A walking toy has a flat steel strip in each leg, moved in a circle of 2 mm radius by a camshaft. This part makes that motion at each end of the shaft. Distances are from the toy's middle.

- Shaft end: 2.1 mm round with a flat 0.65 from the axis, from a shoulder at 9.1 to the tip at 17.8. Both ends have their flat on the same side.
- The two strips must move half a turn apart, with one design for both ends.
- Strip: 0.8 thick, with an 8.3 mm hole; its middle plane is at 16.2.
- A washer, 9 mm across and centred on the shaft, is pressed on outside afterwards, at 16.8.
- The motor's plate has its outer face at 8.6, and must not be touched.
- 1.1 N on the strip, at up to 65 rpm; oil only at assembly.

32,000 a year.

The strip slides on this part all the time with little oil, so I want plastic against steel. Acetal has low friction, and moulding gives disc, flange and hub in one piece.

The disc is 8.0 mm across and 2 mm off the axis, with 0.3 mm of play in the strip's hole. It is 1.2 mm wide, which leaves the strip 0.2 mm on each side. A 10 mm flange keeps the strip from moving inward, and the washer keeps it on from outside.

A hub of 4.4 mm reaches in to the shaft's shoulder at 9.1, so the part is pressed on until it stops, 0.5 mm clear of the plate. It tapers by 1 degree to leave the mould.

The bore has a flat parallel to the throw. Two like parts that face each other on flats of the same side then point opposite ways. The bore is 0.05 mm under the shaft and grips it. The thinnest wall, beside the bore, is 1.0 mm.

The part in build123d (millimetres):

```python
"""Eccentric. The strip rides on the disc, between flange and retainer."""

from build123d import *

LEG_X = 16.2
PLATE_X = 8
END_PLAY = 0.2
SHOULDER_X = PLATE_X - END_PLAY
PRESS = 0.05  # the bore is this much narrower than the shaft end
PIVOT_L = 1.3
CAM_END_D = 2.1
CAM_FLAT = 0.65
HUB_X = SHOULDER_X + PIVOT_L
THROW = 2
ECCENTRIC_D = 8
ECCENTRIC_FLANGE_D, ECCENTRIC_FLANGE_T, HUB_D, HUB_DRAFT = 10, 1.0, 4.4, 1
STRIP_T = 0.8
STRIP_PLAY = 0.2
DISC_FROM, DISC_TO = LEG_X - STRIP_T / 2 - STRIP_PLAY, LEG_X + STRIP_T / 2 + STRIP_PLAY
FLANGE_FROM = DISC_FROM - ECCENTRIC_FLANGE_T


def cam_end(less=0):
    """The flat lies parallel to the throw, so that two like eccentrics, facing each other, stand half a turn apart."""
    with BuildSketch() as plan:
        Circle((CAM_END_D - less) / 2)
        with Locations((0, CAM_FLAT - less / 2)):
            Rectangle(CAM_END_D, CAM_END_D, align=(Align.CENTER, Align.MIN), mode=Mode.SUBTRACT)
    return plan.sketch


def eccentric_bore():
    with BuildPart() as bore:
        with BuildSketch(Plane.XY.offset(HUB_X)):
            add(cam_end(PRESS))
        extrude(amount=DISC_TO - HUB_X)
    return bore.part


with BuildPart() as eccentric:
    for diameter, start, end in ((ECCENTRIC_FLANGE_D, FLANGE_FROM, DISC_FROM), (ECCENTRIC_D, DISC_FROM, DISC_TO)):
        with BuildSketch(Plane.XY.offset(start)):
            with Locations((THROW, 0)):
                Circle(diameter / 2)
        extrude(amount=end - start)
    with BuildSketch(Plane.XY.offset(FLANGE_FROM)):
        Circle(HUB_D / 2)
    extrude(amount=HUB_X - FLANGE_FROM, taper=HUB_DRAFT)
    add(eccentric_bore(), mode=Mode.SUBTRACT)

result = eccentric.part
```
